When a satellite's solar wing unfolds, a rope makes its hinges turn together. Design the pulley that is fixed to one of the two hinged members and takes the rope.

Datum is the hinge line.
- Your member's face lies 14 mm below the line, and the member begins 25 mm along from it. It is 20 mm thick, and screws can come through from its far side.
- The other member swings through 180° and carries the rope's runs round with it. Folded, its face lies 14 mm above the line.
- The rope is 1.5 mm thick and must run at 10 mm radius. A ball swaged on it, just under 4 mm across, anchors it.
- The hinge pins are 6 mm. At assembly a rod on their line should position your part.
- Along the line, from the part's outer side: rope at 13.5 mm, and everything within 18 mm.

Rope pull is 110 N at most, once in orbit, in vacuum. Six a year.

The rope wants a round groove and the member a flat foot, so I mill both from one block of aluminium 7075-T6. A bolted joint between them could slip and spoil the timing.

The hub is 23 mm across. Folded, it clears the other member's face by 2.5 mm. A disc cutter makes the 2 mm groove, whose floor at 9.25 mm radius puts the rope's middle at 10. Two 4 mm pockets, a quarter turn apart, can take the ball. A 6 mm bore accepts the aligning rod.

A 10 mm thick arm runs down to a foot 7 mm high, with two M4 threads 38 and 55 mm from the hinge line. The rope swings round with the other member, and part-way it pulls the arm off the face. Its line then passes up to √(55² + 14²) + 10 = 67 mm from the screw at 55 mm, so the one at 38 mm takes about 110 x 67 / 17 = 430 N. The 25 mm screws reach 5 mm into the foot, which is ample for that.

The part in FreeCAD (millimetres):

```python
"""Sync quadrant. A pulley on the hinge line that is fast to one link."""

import math
import FreeCAD as App
import Part
from FreeCAD import Vector

WING_T = 20
STACK_PITCH = 48
AXIS_H = (STACK_PITCH - WING_T) / 2  # hinge line above the member's face
LEAF_L = 62
HINGE_PIN = 6
SYNC_D, SYNC_R, SYNC_Z, SYNC_RIM, SYNC_GROOVE = 1.5, 10, 13.5, 1.5, 2
BALL_POCKET = 4
QUADRANT_ARM, QUADRANT_H, QUADRANT_FOOT, QUADRANT_SCREWS = 10, 17, 7, (38, 55)


def sin(degrees):
    return math.sin(math.radians(degrees))


def cos(degrees):
    return math.cos(math.radians(degrees))


def radial(radius, angle, z):
    """A place on a cylinder, with its direction pointing outward."""
    return Vector(radius * cos(angle), radius * sin(angle), z), Vector(cos(angle), sin(angle), 0)


def outline(points):
    """A closed outline; a point's third number rounds its corner."""
    corners = [Vector(p[0], p[1], 0) for p in points]
    arcs, starts, ends = [], [], []
    for i, p in enumerate(points):
        corner = corners[i]
        if len(p) > 2:
            before = (corners[i - 1] - corner).normalize()
            after = (corners[(i + 1) % len(corners)] - corner).normalize()
            half = before.getAngle(after) / 2
            start = corner + before * (p[2] / math.tan(half))
            end = corner + after * (p[2] / math.tan(half))
            middle = corner + (before + after).normalize() * (p[2] / math.sin(half) - p[2])
            arcs.append(Part.Arc(start, middle, end).toShape())
        else:
            start = end = corner
            arcs.append(None)
        starts.append(start)
        ends.append(end)
    edges = []
    for i, arc in enumerate(arcs):
        if arc:
            edges.append(arc)
        edges.append(Part.LineSegment(ends[i], starts[(i + 1) % len(starts)]).toShape())
    return Part.Face(Part.Wire(edges))


def drill(shape, diameter, depth, *places):
    """Holes that run down from each place, against its direction."""
    for point, direction in places:
        shape = shape.cut(Part.makeCylinder(diameter / 2, depth, point, direction * -1))
    return shape


def sheave(radius, low, high):
    """A pulley from low to high whose groove, at SYNC_Z, puts the cable's middle at radius."""
    rim, root = radius + SYNC_RIM, radius - SYNC_D / 2
    groove_low, groove_high = SYNC_Z - SYNC_GROOVE / 2, SYNC_Z + SYNC_GROOVE / 2
    return Part.makeCylinder(rim, groove_low - low, Vector(0, 0, low)).multiFuse([
        Part.makeCylinder(root, SYNC_GROOVE, Vector(0, 0, groove_low)),
        Part.makeCylinder(rim, high - groove_high, Vector(0, 0, groove_high)),
    ])


def ball_pockets(radius, turns):
    return [radial(radius + SYNC_RIM, turn, SYNC_Z) for turn in turns]


QUADRANT_POCKETS = ball_pockets(SYNC_R, (0, -90))
ARM_FOOT = QUADRANT_FOOT - AXIS_H
LINK_ARM = [(0, -8), (16, -8, 6), (22, -AXIS_H, 2), (LEAF_L, -AXIS_H), (LEAF_L, ARM_FOOT, 2), (30, ARM_FOOT, 8), (18, 4, 6), (0, 4)]  # from a hinge line to a link's face at y = -AXIS_H


def arm_screws(side, z, depth=0.0):
    """The screws of an arm on the link at -y (side -1) or at +y, so deep in that link."""
    return [(Vector(x, side * (AXIS_H + depth), z), Vector(0, side, 0)) for x in QUADRANT_SCREWS]


quadrant = outline(LINK_ARM).extrude(Vector(0, 0, QUADRANT_ARM))
quadrant = quadrant.fuse(Part.makeCylinder(SYNC_R + SYNC_RIM, QUADRANT_ARM)).removeSplitter()
corners = [
    e for e in quadrant.Edges
    if abs(math.hypot(e.CenterOfMass.x, e.CenterOfMass.y) - SYNC_R - SYNC_RIM) < 1e-4 and abs(e.CenterOfMass.y) > 1
]
quadrant = quadrant.makeFillet(3.5, corners)
quadrant = quadrant.fuse(sheave(SYNC_R, QUADRANT_ARM, QUADRANT_H)).removeSplitter()
quadrant = drill(quadrant, HINGE_PIN, QUADRANT_H, (Vector(0, 0, QUADRANT_H), Vector(0, 0, 1)))  # takes the rod that lines it up with the hinge pins
quadrant = drill(quadrant, BALL_POCKET, BALL_POCKET, *QUADRANT_POCKETS)
quadrant = drill(quadrant, 4, QUADRANT_FOOT, *arm_screws(-1, QUADRANT_ARM / 2))

result = quadrant
Part.show(result)
```
